The handset of a remote-control toy needs a cover over its two AA cells. Coordinates: x from the middle, y up from the handset's lower end, z outward from the cover's seat. The handset's flat back lies at z 1.5, and the cover should be flush with it.

The bay spans x ±15.1 and y 7 to 62. Its rebate is 32 mm wide, from y 5.3 to 63.7. In the lower end wall are two notches, 6.8 mm wide, at x ±7.5. Shell ledges behind them face inward at z -1.35, from 1.6 to 3.8 mm past the bay.

At y 66.8 a 1.7 mm screw enters the shell, with a head 3.2 x 1.4 mm and a neck 2 mm long. A slot 7.5 mm wide leads there from the bay, and round the screw is a recess 6 mm wide and 0.9 mm deep. A 0.5 mm washer below keeps the screw on the cover; it lies in a pocket 3.5 mm wide and 0.6 mm deep in the recess's floor.

It must need a tool to open, and nothing may stick into the palm. 200,000 a year.

Flush with the back means a plate just 1.5 mm thick. I mould it in ABS, 31.6 x 58 mm, which leaves at least 0.2 mm to the rebate all round. Its upright faces have 1° of draft, since without it they would drag in the mould; the highest is 3 mm, so this takes 0.05 mm at most. That one is the lower end, where a single face runs from the tongues up to the back. It leans inward toward the back, because the tongues bar the inner half of the mould from it.

That thickness can't hide the screw: its head alone is 1.4 mm high. So the tab at the upper end carries a small cup on its inner side, 5.7 mm in diameter and 0.9 mm deep, which drops into the shell's recess. There the door is 2.4 mm thick. The head sinks fully, and 1 mm of plastic stays under it. With the washer this takes 1.5 mm of the 2 mm neck, so the screw turns freely but can't fall out.

At the lower end two tongues, 6 mm wide and 1.4 mm thick, step down and reach 2.9 mm past the bay. They slide under the ledges with 0.15 mm of play, so one screw is enough.

The model, in CadQuery:

```python
"""Handset door. z is measured from the door's seat."""

import math
import cadquery as cq

DOOR_DRAFT = 1  # degrees, on every upright face of this door
SMALL_SCREW = dict(head_h=1.4, clear=2, well=3.5)  # thread-forming, cross recess, with the holes that it takes
TAB_FLOOR = 1
REAR = 1
CELL_L = 50.3
CELL_PITCH = 15
CONTACT_T = 0.5
SPRING_FITTED = 3.1
DIMPLE = (2.4, 0.6)
BAY_L = CELL_L + SPRING_FITTED + 2 * CONTACT_T + DIMPLE[1]
BAY_DEEP = 14.8
BAY_WALL = 1.2
TONGUE_W, TONGUE_Z = 6, (-2.9, -1.5)  # below the door's seat
HANDSET_EDGE = (((0, 0), (2, 0.1), (4.4, 1.2), (5.6, 2.9)), ((0, 0), (13, 0.25), (16.2, 1.1), (17.5, 2.2)))  # depth, and how far the outline has drawn in
HANDSET_BAY = dict(cells=2, y=7, floor=1.2, tongues=(-7.5, 7.5))  # y: its lower end; tongues: x of the door's tongues
HANDSET_DOOR_SCREW_Y = 66.8
HANDSET_TAB_W = 7
HANDSET_CUP_D = 5.7


def slab(x0, x1, y0, y1, z0, z1, draft=DOOR_DRAFT):
    """A drafted block with sharp corners: full size at z0, narrower at z1."""
    inset = abs(z1 - z0) * math.tan(math.radians(draft))
    return (
        cq.Workplane("XY", origin=((x0 + x1) / 2, (y0 + y1) / 2, z0))
        .rect(x1 - x0, y1 - y0)
        .workplane(offset=z1 - z0)
        .rect(x1 - x0 - 2 * inset, y1 - y0 - 2 * inset)
        .loft(ruled=True)
    )


def post(x, y, d, z0, z1, draft=DOOR_DRAFT):
    """A round post of diameter d at z0, narrower by its draft at z1."""
    plane = cq.Plane(origin=(x, y, z0), xDir=(0.6, 0.8, 0), normal=(0, 0, z1 - z0))
    height = abs(z1 - z0)
    cone = cq.Solid.makeCone(d / 2, d / 2 - height * math.tan(math.radians(draft)), height)
    return cq.Workplane(obj=cone.moved(cq.Location(plane)))


def bay_size(bay):
    """Half the bay's width, its upper end, and the height of its rim."""
    return bay["cells"] * CELL_PITCH / 2 + 0.1, bay["y"] + BAY_L, bay["floor"] + BAY_DEEP


def door_tab(y0, y1, width, z0, z1):
    """A tab from y0 with a round end about y1."""
    return slab(-width / 2, width / 2, y0, y1, z0, z1).union(post(0, y1, width - 0.02, z0, z1))


bay, thick = HANDSET_BAY, HANDSET_EDGE[REAR][-1][0] - bay_size(HANDSET_BAY)[2]
wide, top, _ = bay_size(bay)
end, seat = bay["y"] - BAY_WALL - 0.3, thick - SMALL_SCREW["head_h"]  # the door's lower end, and the seat of the screw's head

door = slab(-wide - 0.7, wide + 0.7, end, top + BAY_WALL + 0.3, 0, thick)
door = door.union(door_tab(top, HANDSET_DOOR_SCREW_Y, HANDSET_TAB_W, 0, thick))
for x in bay["tongues"]:
    door = door.union(slab(x - TONGUE_W / 2, x + TONGUE_W / 2, bay["y"] - 2.9, bay["y"] - 0.35, 0, TONGUE_Z[0]))

result = (
    door
    .cut(slab(-wide - 1, wide + 1, 0, end, TONGUE_Z[1], thick + 0.1, -DOOR_DRAFT))  # cranks the tongues, and leaves one face up the door's end
    .union(post(0, HANDSET_DOOR_SCREW_Y, HANDSET_CUP_D, 0, seat - TAB_FLOOR))
    .cut(post(0, HANDSET_DOOR_SCREW_Y, SMALL_SCREW["well"], seat, thick + 0.1, -DOOR_DRAFT))
    .cut(post(0, HANDSET_DOOR_SCREW_Y, SMALL_SCREW["clear"], seat - TAB_FLOOR - 0.1, seat + 0.1, -DOOR_DRAFT))
)
```
